In a car gearbox, a loose gear runs on two rows of needles. This part gives them their inner raceway, because the shaft is too soft. Lengths are from the shaft's shoulder.

- Shaft seat: 21.8 mm, k5 (+0.002/+0.011), press fit; corner radius at the shoulder 0.2 mm at most.
- A hub clamps the part against the shoulder with 30 kN and must sit at 33.25 mm.
- Needles: 2.5 mm across, 0/−0.002. They run in a gear bore of 31.86 mm, G6 (+0.009/+0.025), and may lie anywhere from 1.4 to 31.85 mm.
- Fitted play across the diameter: above zero, 0.07 mm at most.
- Worst needle: 1,526 N over 10.8 mm; contact pressure limit 4,000 MPa.
- The part is slid endwise into the caged needles, from either side. They can hang 0.25 mm inside their running position.
- Gear oil, 120 °C.
- 300,000 a year.

The needles leave 31.86 − 2 × 2.5 = 26.86 mm for the fitted raceway. The bore is ground to 21.8 mm, 0/−0.010, so it is 0.002 to 0.021 mm tighter than its seat. Pressing and clamping swell the ring by up to about 0.019 mm, so it is ground to 26.84 mm, 0/−0.009. The play is then 0.010 to 0.056 mm.

The worst needle presses with about 2,110 MPa, which calls for through-hardened 100Cr6. The ring is turned from seamless tube, hardened, ground on ends, bore and raceway, and superfinished. A plain tube with an even 2.52 mm wall helps it stay round in the quench and suits centreless grinding.

A cone at each end, 0.5 mm deep, starts at a radius of 12.92 mm. Hanging needles reach in to 13.18 mm, so they ride up it. It is 1.4 mm long and stops where the needles' range begins. The 0.3 mm bore chamfers clear the shoulder's corner. The end faces keep about 130 mm², so the clamp stresses them to 230 MPa.

The model, in OpenSCAD:

```openscad
// Inner ring.

$fn = 96;

BORE = 21.8;  // on the shaft's k5 seat
ENVELOPE = 31.86;  // over the needles: runs in the gear's G6 bore
WIDTH = 33.25;  // clamped between the shaft's shoulder and the synchroniser hub
NEEDLE_D = 2.5;  // lapped, and relieved by a few microns toward the ends
FITTED_RACE_D = ENVELOPE - 2 * NEEDLE_D;  // on the shaft
SEAT_GROWTH = 0.02;  // of the raceway, when the ring is pressed on and clamped
RACE_D = FITTED_RACE_D - SEAT_GROWTH;  // one plain raceway
BORE_CHAMFER = 0.3;
LEAD_IN_L = 1.4;  // a cone at each end lifts the needles onto the raceway
LEAD_IN = 0.5;

module ring() {
    rotate_extrude()
        polygon([
            [BORE / 2 + BORE_CHAMFER, 0],
            [RACE_D / 2 - LEAD_IN, 0],
            [RACE_D / 2, LEAD_IN_L],
            [RACE_D / 2, WIDTH - LEAD_IN_L],
            [RACE_D / 2 - LEAD_IN, WIDTH],
            [BORE / 2 + BORE_CHAMFER, WIDTH],
            [BORE / 2, WIDTH - BORE_CHAMFER],
            [BORE / 2, BORE_CHAMFER]
        ]);
}

ring();
```
